Four of these hold the roof of a small drone above its electronics deck.

1. The flat faces below and above are 20 mm apart.
2. From below, an M3 screw enters by 5 mm. From above, another enters by 6 mm.
3. Two lugs of a plastic side panel slide down over each piece. Their holes are 5.2 mm in diameter, and the panel must not rattle or bind.
4. A strap round the roof can pull up with 20 N; assume that one piece takes it all.
5. The roof comes off for repairs, so the upper thread is used often.
6. Outdoor use, and every gram counts.
7. 8,000 a year.

Room and load point to a plain round spacer, turned from 6061-T6 bar and tapped at both ends. The metal holds a thread that is used often, where a plastic one would wear, and it weighs a third of steel.

The diameter is 5 mm, which leaves 0.2 mm of play in the panel's lugs. Round the M3 thread that leaves a 1 mm wall. The ring has 12.6 mm² of section, so 20 N makes only 1.6 MPa.

Each thread is 7 mm deep. The deeper screw enters by 6 mm and so clamps before it bottoms. The tapping drills run 1.5 mm further, which still leaves 3 mm of solid metal between them. Chamfers of 0.2 mm take the burr off the rims and help the lugs to start. Anodising protects it outdoors.

The part in FreeCAD (millimetres):

```python
"""Post."""

import FreeCAD as App
import Part
from FreeCAD import Vector

POST_L, POST_D, POST_THREAD = 20, 5, 7
UP = Vector(0, 0, 1)
DOWN = Vector(0, 0, -1)
length = POST_L

part = Part.makeCylinder(POST_D / 2, length)
part = part.makeChamfer(0.2, [e for e in part.Edges if isinstance(e.Curve, Part.Circle)])
for end, inward in ((Vector(0, 0, length), DOWN), (Vector(0, 0, 0), UP)):
    part = part.cut(Part.makeCylinder(1.5, POST_THREAD, end, inward))
    part = part.cut(Part.makeCylinder(1.25, POST_THREAD + 1.5, end, inward))

result = part
Part.show(result)
```
